In the middle of a ring-shaped rocking key on a toy's remote sits a separate round push key. Take z = 0 at the top of its switch, which moves 0.2 mm. The ring has a 7.5 mm bore, its underside is at z = 8.65 and its top at 13.1; it also dips 0.2 mm when pressed, and this key must not follow. The ring's own switch pins stand round the axis and leave 5.4 mm of radius free. The key is dropped in from behind after the ring and must stay captive. A thumb may press it with 20 N. Two go into each remote, 200,000 a year.

A 7 mm key leaves 0.25 mm all round in the ring's bore, and its domed top ends level with the ring at z = 13.1.

To stay captive it has a 9 mm flange, 1.1 mm thick, that catches under the ring. The flange lies 0.35 mm below it, so the ring can dip its 0.2 mm without pressing this switch too. At 4.5 mm radius it also stays clear of the ring's pins.

A central pin reaches down to the switch. It is 2 mm across at the tip, where 20 N makes 6.4 MPa, which is little for ABS. Round the pin the key is hollow with a 1 mm wall, which avoids a lump as wide as the key. The pin itself is still 2.3 mm across where it meets the 1.2 mm roof, so a slight sink can show in the middle of the dome. Injection moulded and parted under the flange, it needs no slides.

The model, in CadQuery:

```python
"""Centre key. z = 0 is the seam of the remote's case, 0.5 below the top of the switch."""

import cadquery as cq

CASE_WALL = 1.4
FACE = 12
KEY_TOP = 13.6
KEY_FLANGE = 1.1
KEY_PLAY, KEY_STEM = 0.35, 2  # no key rests on its switch with force, and the rings can rock
CENTRE_KEY_D = 7
RADIO_Z, RADIO_T = -3.2, 1.2
RADIO_TOP = RADIO_Z + RADIO_T
TACT_HIGH = 2.5
UNDER_FACE = FACE - CASE_WALL
KEY_FOOT, KEY_REST = RADIO_TOP + TACT_HIGH, UNDER_FACE - KEY_PLAY
CENTRE_KEY_REST = KEY_REST - KEY_FLANGE - KEY_PLAY
d = CENTRE_KEY_D
flange_top = CENTRE_KEY_REST
wall = 1

foot = flange_top - KEY_FLANGE
rim, crown = d / 2 - 0.06, 0.6
crown_radius = (rim**2 + crown**2) / (2 * crown)  # level at the axis

result = (
    cq.Workplane("XZ")
    .moveTo(0, KEY_TOP)
    .radiusArc((rim, KEY_TOP - crown), crown_radius)
    .lineTo(d / 2, flange_top)
    .lineTo(d / 2 + 1, flange_top)
    .lineTo(d / 2 + 1, foot)
    .lineTo(d / 2 - wall, foot)
    .lineTo(d / 2 - wall - 0.1, KEY_TOP - 1.5)
    .lineTo(KEY_STEM / 2 + 0.15, KEY_TOP - 1.2)
    .lineTo(KEY_STEM / 2, KEY_FOOT)
    .lineTo(0, KEY_FOOT)
    .close()
    .revolve(360, (0, 0, 0), (0, 1, 0))
)
```
